- Lines a bay in a drone's left wing, and holds a servo and the bay's cover.
- Datum: x outward along the flap's hinge, y aft, z up; zero on the hinge axis, in the pushrod's plane.
- The lower skin has an opening of 58.6 x 62.6, corners 3.3, centred at (-18, -106). The skins' inner faces are at about z = -9 below, and above at 19 in front, falling to 14 behind.
- The servo fills x = -43.5 to -8, y = -122.5 to -92.5, z = ±5. Its two ears, with holes at (-28, -89) and (-28, -126), have their top faces at z = 1. It goes in from below.
- The cover has holes at x = -42 and -17, y = -132 and -80; its bosses end at z = -8.
- The servo's lead and small plug arrive from inboard at y = -108, z = 2, and need 8 mm.
- Servo torque about x: up to 1 N m.
- Both are removed at the depot with a screwdriver.
- 120 a year.

Foam and thin skins can't hold screws, so the servo needs a hard frame that spreads its load into both skins. At 1 N m over ears 37 mm apart, each screw pulls with 27 N.

The frame is a wall 2 thick round the bay, 0.4 outside the cover's edge. It is as high as the wing, less 0.15 at each skin for adhesive, and its ends follow the skins' curves. That shape, with six bosses, is printed in PA12 in one piece, at no tool cost.

Each boss is 6 across, tied to the wall by a rib 3 thick, and runs up to the upper skin. The two for the servo start at z = 1, right on its ears. The four for the cover start at z = -8. All have pilots of 1.7 for 2.2 tapping screws, which bite straight into the nylon, so no nuts or inserts are lost in the wing.

An 8 mm opening in the inboard wall passes the lead with its plug.

The model, in build123d:

```python
"""Left servo frame."""

import math
from functools import cache
from build123d import *

SIDES = (1, -1)  # left, right
BOND = 0.15  # glue line
PILOT_22 = 1.7
ROOT = 240
TIP = 1086
SWEEP = 25
ROOT_NOSE, ROOT_CHORD, TIP_CHORD = -218, 352, 175
ROOT_THICK, TIP_THICK = 37, 19
CAMBER, REFLEX = 0.17, 0.8  # the camber line crosses the chord at this share and turns up
SEAM = 0.08  # half the glue line between an upper and a lower skin; the seam is flat, without washout
BODY = [(0, -347, 176, 65, 66, 35, 41, 0),
        (35, -341, 175, 60, 56, 33, 35, 0),
        (62, -329, 173, 51, 33, 28, 21, 0),
        (90, -311, 167, 38, 0.3, 18, 0.3, 2),
        (120, -289, 149, 22, 0, 8, 0, 5),
        (160, -259, 139, 7, 0, 2, 0, 3),
        (200, -237, 135, 1, 0, 0, 0, 0),
        (ROOT, ROOT_NOSE, ROOT_NOSE + ROOT_CHORD, 0, 0, 0, 0, 0)]
CREASE_WIDTH = 18
LANE_Z = 2
ROD_X, HINGE_Y, HINGE_SWEEP = 617, 190, 15.5
ROD_L = 100
SERVO_X = -8
SERVO_EARS = [(-20, 11), (-20, -26)]
COVER = (58, 62)
COVER_AT = (-18, -106)
COVER_Z = -10.6
COVER_SCREWS = [(x, y) for x in (-42, -17) for y in (-132, -80)]
CUT = Mode.SUBTRACT


def through(rows, at, level=False):
    """The row at a place between the given ones, on curves that never overshoot; level: they start level."""
    rates = [[(v - u) / (b[0] - a[0]) for u, v in zip(a, b)] for a, b in zip(rows, rows[1:])]
    first = [1] + [0] * len(rows[0]) if level else rates[0]
    slopes = [first, *([2 * p * q / (p + q) if p * q > 0 else 0 for p, q in zip(a, b)] for a, b in zip(rates, rates[1:])), rates[-1]]
    k = max(0, min(len(rows) - 2, sum(r[0] <= at for r in rows) - 1))
    h = rows[k + 1][0] - rows[k][0]
    t = (at - rows[k][0]) / h
    return [(1 + 2 * t) * (1 - t) ** 2 * a + t * (1 - t) ** 2 * h * p + t * t * (3 - 2 * t) * b + t * t * (t - 1) * h * q
            for a, b, p, q in zip(rows[k], rows[k + 1], slopes[k], slopes[k + 1])][1:]


def steps(first, last, count):
    return [first + (last - first) * k / count for k in range(count + 1)]


def wing_nose(x):
    return ROOT_NOSE + (abs(x) - ROOT) * math.tan(math.radians(SWEEP))


@cache
def station(x):
    """Leading edge, trailing edge, thickness and the body's bulges at x."""
    if x < ROOT:
        nose, tail, *bulges = through(BODY, x, level=True)
        return nose, tail, ROOT_THICK, *bulges
    share = (x - ROOT) / (TIP - ROOT)
    return wing_nose(x), wing_nose(x) + ROOT_CHORD + (TIP_CHORD - ROOT_CHORD) * share, ROOT_THICK + (TIP_THICK - ROOT_THICK) * share, 0, 0, 0, 0, 0


def half_thickness(u):
    """NACA four-digit thickness form, at the share u of the chord."""
    return 5 * (0.2969 * math.sqrt(u) - 0.126 * u - 0.3516 * u**2 + 0.2843 * u**3 - 0.1036 * u**4)


def mould_line(x, u, side):
    nose, tail, thick, hump, hump_end, keel, keel_end, crease = station(abs(x))
    y = nose + (tail - nose) * u
    front, rear = (hump, hump_end) if side > 0 else (keel - crease * math.exp(-((y - wing_nose(x)) / CREASE_WIDTH) ** 2), keel_end)
    bulge = math.sqrt(1 - (1 - u) ** 6) * (front + (rear - front) * u**2)
    return y, CAMBER * (tail - nose) * u * (1 - u) * (REFLEX - u) + side * (SEAM + thick * half_thickness(u) + bulge)


def skin_point(x, u, side, out=0.0):
    """A point of the upper (1) or lower (-1) mould line, or that far outside it."""
    y, z = mould_line(x, u, side)
    (y0, z0), (y1, z1) = mould_line(x, max(u - 1e-4, 0), side), mould_line(x, min(u + 1e-4, 1), side)
    (y2, z2), (y3, z3) = mould_line(x - 0.5, u, side), mould_line(x + 0.5, u, side)
    run = math.hypot(y1 - y0, z1 - z0)
    ny, nz = (-side * (z1 - z0) / run, side * (y1 - y0) / run) if u else (-1, 0)
    out *= math.hypot(1, ny * (y3 - y2) + nz * (z3 - z2))
    return x, y + ny * out, z + nz * out


def height(x, y, side, out=0.0):
    low, high = 0.0, 1.0
    for _ in range(22):
        u = (low + high) / 2
        low, high = (u, high) if skin_point(x, u, side, out)[1] < y else (low, u)
    return skin_point(x, u, side, out)[2]


def curve(points):
    return Edge.make_spline([Vector(p) for p in points], parameters=list(range(len(points))))


def band(first, second):
    """The face between two curves."""
    return Face(Wire([curve(first), Edge.make_line(first[-1], second[-1]), curve(second), Edge.make_line(first[0], second[0])]))


def room_section(x, front, rear):
    """The room between the skins at x."""
    return band(*([(x, y, height(x, y, side, -BOND)) for y in (front + (rear - front) * k**2 for k in steps(0, 1, 12))] for side in SIDES))


def facing(point, way):
    return Plane(point, z_dir=way).location


def hinge(s):
    return Pos(s * ROD_X, HINGE_Y) * Rot(0, 0, s * HINGE_SWEEP)


LEFT = (1, 0, 0)


def rounded(points, radius):
    face = Face(Wire.make_polygon(points))
    return face.fillet_2d(radius, face.vertices())


def cover_plan(grow=0.0):
    """In the hinge frame."""
    return rounded([(COVER_AT[0] + u * (COVER[0] / 2 + grow), COVER_AT[1] + v * (COVER[1] / 2 + grow)) for u, v in ((-1, -1), (1, -1), (1, 1), (-1, 1))], 3 + grow)


SERVO_INLET = -ROD_L - 8  # in the hinge frame
EARS = [(SERVO_X + x, y - ROD_L) for x, y in SERVO_EARS]


@cache
def make_left_servo_frame():
    """In the hinge frame: a wall between the skins round the bay, with bosses for the servo's ears and the cover."""
    with BuildPart() as room:
        loft([room_section(x, 20, 150) for x in (570, 630, 690)])
    with BuildPart() as frame:
        with BuildSketch(Plane.XY.offset(-15)):
            add(cover_plan(2.4))
            add(cover_plan(0.4), mode=CUT)
        extrude(amount=40)
        for spots, low in ((COVER_SCREWS, COVER_Z + 2.6), (EARS, 1)):
            with BuildSketch(Plane.XY.offset(low)):
                for x, y in spots:
                    wall = COVER_AT[1] + math.copysign(COVER[1] / 2 + 1, y - COVER_AT[1])
                    with Locations((x, y)):
                        Circle(3)
                    with Locations((x, (y + wall) / 2)):
                        Rectangle(3, abs(wall - y))
                with Locations(*spots):
                    Circle(PILOT_22 / 2, mode=CUT)
            extrude(amount=25 - low)
        add(hinge(1).inverse() * room.part, mode=Mode.INTERSECT)
        with Locations(facing((COVER_AT[0] - COVER[0] / 2, SERVO_INLET, LANE_Z), LEFT)):
            Cylinder(4, 10, mode=CUT)  # for the lead and its plug
    return frame.part


result = make_left_servo_frame()
```
